- Carries the magnetic switch that tells whether a station's roof is shut; the motors depend on it.
- Datum: inner face of the rear wall, mid-width, and the lower face of the magnet when the roof is shut.
- The magnet is centred 36 mm in front of the wall.
- Switch: 40 x 13 x 10 mm high, with flange holes 48 apart. It must face the magnet; it makes at 15 mm, and the two must never touch as the roof's seal settles. The seal is 3 mm high under the shut roof.
- The wall's top flange reaches 22 mm forward, its underside 5 above the magnet's face.
- Wall: two 3.3 holes at x ±18, 32 below the magnet's face.
- Load: a switch of 8 g, and a careless hand.
- Damp. 60 a year.

A false "open" stops the station, so the gap has to sit well inside the switch's 15 mm, yet leave room for the seal to settle. I set it at 4 mm: the shelf's top is 14 mm below the magnet's face, and the switch fills 10 of them. Even if the seal's 3 mm were pressed flat, 1 mm would be left.

The bracket is one right angle of 2 mm 5052, 60 mm wide, laser-cut and bent. The shelf reaches 44.5 mm from the wall. That carries the whole switch past the wall's flange, so nothing lies between it and the magnet, and it can be screwed down from above with the roof open.

The other leg hangs 26 mm down the wall, where two rivets hold it clear of the flange. Two M3 holes, 48 mm apart, are tapped in the shelf itself; 2 mm gives four threads, enough for 8 g. The shelf's front corners are rounded by 3 mm, because hands reach past them. For the same reason the cut edges all round the shelf and the other leg are broken by 0.3 mm: left square by the laser, they can cut a hand.

CAD program (build123d, mm):

```python
"""Switch bracket. Origin: inner face of the rear wall, mid-width, level with the shelf's top, which is 14 below the magnet's face; -y points forward, z up."""

from build123d import *

UP = (0, 0, 1)
DOWN = (0, 0, -1)
FRONT = (0, -1, 0)
BACK = (0, 1, 0)
SIDES = (-1, 1)


def at(x, y, z, way=UP, along=None):
    """A place whose z axis points that way."""
    return Plane((x, y, z), x_dir=along, z_dir=way).location


T = 2  # sheet; every bend has an inside radius of one thickness
EDGE_BREAK = 0.3  # on the cut edges that a hand meets
RIVET_HOLE = 3.3
HEIGHT = 361
DEPTH = 800
KNUCKLE = 5.6
PACKING = 3
ROOF_PIN = (72, HEIGHT + PACKING + KNUCKLE / 2)  # y, z
EAR_T = 2
CONTACT, CONTACT_HOLES, CONTACT_Y, CONTACT_GAP = (40, 13, 10), [(-24, 0), (24, 0)], 690, 4  # switch and magnet lie face to face when the roof is shut
ROOF_SWITCH = Pos(0, ROOF_PIN[0] + CONTACT_Y, HEIGHT + PACKING - T - 2 * CONTACT[2] - CONTACT_GAP)
SWITCH_BRACKET, SWITCH_BRACKET_L, SWITCH_BRACKET_DROP = Pos(0, DEPTH - T, ROOF_SWITCH.position.Z), 60, 26


def spots(place, points, z=0.0, way=UP):
    """Places at these x and y of a frame, at height z in it."""
    return [place * at(x, y, z, way) for x, y in points]


SWITCH_BRACKET_RIVETS = [SWITCH_BRACKET * at(s * 18, T, 8 - SWITCH_BRACKET_DROP, BACK) for s in SIDES]
ROOF_SWITCH_SCREWS = spots(ROOF_SWITCH, CONTACT_HOLES, EAR_T)


def area(x0, x1, y0, y1, r=0.0, mode=Mode.ADD):
    """A rectangle in the open sketch, with corners of radius r."""
    with Locations(((x0 + x1) / 2, (y0 + y1) / 2)):
        RectangleRounded(abs(x1 - x0), abs(y1 - y0), r, mode=mode) if r else Rectangle(abs(x1 - x0), abs(y1 - y0), mode=mode)


def pierce(places, d, depth=9.0, frame=Location()):
    """Holes in the open part, which stands at frame, for the fasteners at these places."""
    with Locations(*[frame.inverse() * p for p in places]):
        Hole(d / 2, depth)


def fold(start, end, back, out, t=T):
    """A right-angled bend. Its outside corner runs from start to end, and its legs leave along back and out."""
    back, out = Vector(back), Vector(out)
    with BuildSketch(Plane(Vector(start) + (back + out) * 2 * t, x_dir=-back, z_dir=back.cross(out))) as section:
        Circle(2 * t)
        Circle(t, mode=Mode.SUBTRACT)
        Rectangle(2 * t, 2 * t, align=(Align.MIN, Align.MIN), mode=Mode.INTERSECT)
    return Solid.extrude(section.sketch.face(), Vector(end) - Vector(start))


def flange(start, end, back, out, length, t=T, r=3.0):
    """A bend with a straight leg that reaches length along out; the leg's free corners have radius r."""
    middle, width = (Vector(start) + Vector(end)) / 2, (Vector(end) - Vector(start)).length
    with BuildPart() as leg:
        with BuildSketch(Plane(middle, x_dir=out, z_dir=back)) as flat:
            area(2 * t, length, -width / 2, width / 2)
            if r:
                fillet(flat.vertices().group_by(Axis.X)[-1], r)
        extrude(amount=t)
        add(fold(start, end, back, out, t))
    return leg.part


def cut_edges(sheet, t=T):
    """The rims of a sheet's two sides, without those of round holes and the roots of bend reliefs."""
    def is_cut(face):
        lengths = [edge.length for edge in face.edges()]
        return 2 * face.area < t * sum(lengths) and any(abs(length - t) < 0.01 for length in lengths)

    rims = [edge for face in sheet.faces() if not is_cut(face) for edge in face.edges()]
    bends = [edge for edge in rims if rims.count(edge) > 1]
    return ShapeList(edge for edge in rims if not edge.is_closed and not any(all((edge @ u - bend @ 0).cross(bend % 0).length < 0.01 for u in (0, 1)) for bend in bends))


x, reach = SWITCH_BRACKET_L / 2, ROOF_SWITCH.position.Y - CONTACT[1] / 2 - 2 - SWITCH_BRACKET.position.Y
with BuildPart() as bracket:
    with BuildSketch() as shelf:
        area(-x, x, reach, -2 * T)
        fillet(shelf.vertices().group_by(Axis.Y)[0], 3)
    extrude(amount=-T)
    add(flange((-x, 0, 0), (x, 0, 0), FRONT, DOWN, SWITCH_BRACKET_DROP))
    pierce(SWITCH_BRACKET_RIVETS, RIVET_HOLE, frame=SWITCH_BRACKET)
    pierce(ROOF_SWITCH_SCREWS, 3, frame=SWITCH_BRACKET)  # M3
    chamfer(cut_edges(bracket.part), EDGE_BREAK)

result = bracket.part
```
